Front of a welded bracket that holds a navigation scanner above a driverless truck. It ties two side plates together and carries an obstacle camera. 300 a year.

Datum: top of the bracket's foot plate, at the foot of this part; coordinates (forward, up).
- Side plates: inner faces 198 mm apart. Their front edges run (2, 0), (117, 84), (156, 191), (219, 230), (247, 356).
- Shelf for the scanner: underside at 356 up.
- Camera: 0.3 kg, stands on end, 62 mm left of centre seen from the front, its middle 66 mm up the top slope from that slope's lower end. It must look forward and 12.5° down. Two M4 screws 104 mm apart; its lead leaves through the back.
- Two 8 mm openings are wanted at the camera's height, 25 mm to each side of the centre.
- Rigid enough that the scanner doesn't shake in travel.

One folded sheet can follow the side plates from foot to shelf, close the bracket's front and keep the sides from racking, where separate strips would need three more seams. It is 198 wide and 4 mm thick, in S235, with three bends of 5 mm inside radius.

Its outer face lies 2 mm behind the side plates' edges, so a fillet weld has a corner to sit in. The top edge is cut square to a leaning sheet, so its rear corner stands 0.9 mm higher than its front one. With the front corner 1 mm short of the shelf, the rear one would clear it by just 0.1 mm. Half a degree of error in each of the three bends can lift it by 2.2 mm, and the shelf would then not seat. The top slope is therefore cut 2.5 mm shorter than that, which leaves 2.5 mm under the shelf and still carries the whole camera.

The top slope leans forward 28 mm over 126, which is 12.5 degrees. The camera screws flat onto it and is aimed without a wedge. Two M4 threads and a 16 mm hole for the lead serve it; the two 8 mm holes stand beside the centre.

The blank is laser-cut and folded on the brake, and the threads are tapped in a jig. At 300 a year a press tool would not pay.

The model, in OpenSCAD:

```openscad
// Nav front, drawn where it stands on the truck: x across, y rearward, z up from the floor.
//
// The brief's datum lies at y = 447, z = 2286; its forward is -y.

$fn = 96;

CAMERA_EARS = [[-52, 0], [52, 0]];
BROW = [437, 2280];
HEAD_Z = BROW[1];
NAV_HALF = 105;
NAV_T = 6;
NAV_Z = 2648;
NAV_FRONT = [[447, HEAD_Z + NAV_T], [332, 2370], [293, 2477], [230, 2516], [202, NAV_Z - NAV_T]];
BOOM_T = 4;
NAV_HOLES = [[-25, 66], [25, 66]];

function unit(v) = v / norm(v);

// The points of an arc of radius r that rounds the corner p between a and b.
function arc(a, p, b, r) =
    let (
        u = unit(a - p),
        v = unit(b - p),
        half = acos(u * v) / 2,
        centre = p + unit(u + v) * r / sin(half),
        start = p + u * r / tan(half) - centre,
        from = atan2(start[1], start[0]),
        sweep = sign(cross(p - a, b - p)) * (180 - 2 * half),
        steps = ceil($fn * abs(sweep) / 360)
    )
    [for (i = [0:steps]) centre + r * [cos(from + sweep * i / steps), sin(from + sweep * i / steps)]];

// An area through points [a, b, corner radius].
module outline(points) {
    n = len(points);
    spots = [for (p = points) [p[0], p[1]]];
    polygon([
        for (i = [0:n - 1])
            each points[i][2] > 0
                ? arc(spots[(i + n - 1) % n], spots[i], spots[(i + 1) % n], points[i][2])
                : [spots[i]]
    ]);
}

// The section of a bent sheet: its thickness t lies to the left of line, r is the inside radius.
module folded(line, t, r) {
    n = len(line);
    lefts = [for (i = [0:n - 2]) let (d = unit(line[i + 1] - line[i])) [-d[1], d[0]]];
    before = [for (i = [0:n - 1]) lefts[max(i - 1, 0)]];
    after = [for (i = [0:n - 1]) lefts[min(i, n - 2)]];
    turn = [for (i = [0:n - 1]) cross(before[i], after[i])];
    near = [
        for (i = [0:n - 1])
            [line[i][0], line[i][1], abs(turn[i]) < 1e-6 ? 0 : turn[i] > 0 ? r + t : r]
    ];
    far = [
        for (i = [n - 1:-1:0])
            let (other = line[i] + (before[i] + after[i]) * t / (1 + before[i] * after[i]))
            [other[0], other[1], abs(turn[i]) < 1e-6 ? 0 : turn[i] > 0 ? r : r + t]
    ];
    outline(concat(near, far));
}

// Cutters of that depth, which start 1 in front of the face.
module holes(places, d, depth) {
    for (p = places)
        translate([p[0], p[1], 1 - depth])
            cylinder(d = d, h = depth);
}

// Onto the top slope: x across, y up the slope, z out of its front.
module nav_face() {
    slope = NAV_FRONT[4] - NAV_FRONT[3];
    translate([0, NAV_FRONT[3][0], NAV_FRONT[3][1]])
        rotate([atan2(slope[1], slope[0]), 0, 0])
            children();
}

module front_camera() {
    nav_face()
        translate([-62, 66, 0])
            rotate([0, 0, 90])
                children();
}

difference() {
    // the top slope ends 3.5 early, which leaves its rear corner 2.5 under the shelf for the error of three bends
    rotate([90, 0, 90])
        linear_extrude(height = 2 * (NAV_HALF - NAV_T), center = true)
            folded([
                NAV_FRONT[4] + 3.5 * unit(NAV_FRONT[3] - NAV_FRONT[4]),
                for (i = [3:-1:0]) NAV_FRONT[i]
            ], BOOM_T, 5);

    front_camera() {
        holes(CAMERA_EARS, 4, 6);
        holes([[0, 0]], 16, 6);
    }
    nav_face()
        holes(NAV_HOLES, 8, 6);
}
```
